At each corner of a self-driving vehicle hangs a 1 kg laser scanner that looks up to 200 m ahead. This part joins it to the end of a steel arm. Positions are from the scanner's middle, in plan.
- Three M6 studs rise from the scanner at (-45, -22), (45, -22) and (0, 22). The part lies 52 mm above the scanner's top.
- Nuts above and below the part set the scanner's height and tilt, and need a spanner's room.
- The arm, 25 mm square, lies on top. It ends at (-25, 10) and runs off toward -x and +y, 23 degrees from the x axis. On the vehicle's other side it is mirrored in x.
- Bumps of 3 g must not upset the aim.
- The vehicle works outdoors. The part is inside its bodywork, out of the rain but damp.
- 80 a year.

The aim depends on this piece staying flat, so it is 6.35 mm S355 plate, cut by laser, welded under the arm and powder coated. Three g on the scanner is only 30 N.

At 120 x 70 mm it keeps at least 9 mm of steel outside every hole and gives the arm about 33 mm on each side to be welded along. The arm ends between the studs, so all three upper nuts can be reached. The corners are rounded at 10 mm.

The holes are 7.5 mm for 6 mm studs. That play lets the studs lean as the nuts tilt the scanner. But it leaves a bare M6 nut, 8.9 mm across its face, a rim of only 0.7 mm to bear on, and none on one side when the stud lies against the hole's edge. So that the aim holds, every nut has an M6 washer, 12 mm across and 1.6 mm thick, between it and the plate, six for each scanner. With stud and washer both hard over to one side, the washer still laps the plate by 1.3 mm all round. The two washers on a stud take up 3.2 mm more of its length. The pattern is symmetrical in x, so the same plate serves both sides of the vehicle.

The model, in build123d:

```python
"""Scanner plate."""

from collections import namedtuple
from build123d import *

Z = Vector(0, 0, 1)
BASE = (Align.CENTER, Align.CENTER, Align.MIN)
T6 = 6.35
Bore = namedtuple("Bore", "at along d depth kind", defaults=["drilled"])  # or blind, reamed, chamfered, countersunk, tapped, blind tapped
PITCH = {3: 0.5, 4: 0.7, 5: 0.8, 6: 1, 8: 1.25, 10: 1.5, 12: 1.75, 14: 2, 16: 2}
LEAD_IN = 0.5  # the chamfer at the mouth of a fit


def core_d(d):
    return round(d - PITCH[d] + 0.01, 1)


def sunk_head(clearance):
    return round(2.04 * clearance, 1)  # ISO 10642, ISO 15065


def mouth_d(hole):
    return {"reamed": hole.d + 2 * LEAD_IN, "chamfered": hole.d + 2 * LEAD_IN, "countersunk": sunk_head(hole.d)}.get(hole.kind)


def bore(holes):
    """Cuts holes in the part that is being built. A blind thread has its core hole three pitches deeper."""
    for hole in holes:
        with Locations(Plane(hole.at, z_dir=hole.along)):
            with Locations((0, 0, -1)):
                Cylinder(hole.d / 2, hole.depth + 1, align=BASE, mode=Mode.SUBTRACT)
            if hole.kind == "blind tapped":
                Cylinder(core_d(hole.d) / 2, hole.depth + 3 * PITCH[hole.d], align=BASE, mode=Mode.SUBTRACT)
            if mouth_d(hole):
                Cone(mouth_d(hole) / 2, hole.d / 2, (mouth_d(hole) - hole.d) / 2, align=BASE, mode=Mode.SUBTRACT)


def through(points, d, t, kind="drilled"):
    """Holes through a plate that lies on z = 0."""
    return [Bore((x, y, t), -Z, d, t, kind) for x, y in points]


def outline(points, radius=0):
    with BuildSketch() as sketch:
        with BuildLine():
            if radius:
                FilletPolyline(*points, radius=radius, close=True)
            else:
                Polyline(*points, close=True)
        make_face()
    return sketch.sketch


def grid_corners(w, h):
    return [(-w / 2, -h / 2), (w / 2, -h / 2), (w / 2, h / 2), (-w / 2, h / 2)]


SCANNER_STUDS = [(-45, -22), (45, -22), (0, 22)]
SCANNER_PLATE_HOLES = through(SCANNER_STUDS, 7.5, T6)  # wide, so that the studs can lean; an M6 washer goes under every nut
sketch = outline(grid_corners(120, 70), 10)
t = T6
holes = SCANNER_PLATE_HOLES

with BuildPart() as plate:
    extrude(sketch, t, Z)
    bore(holes)

result = plate.part
```
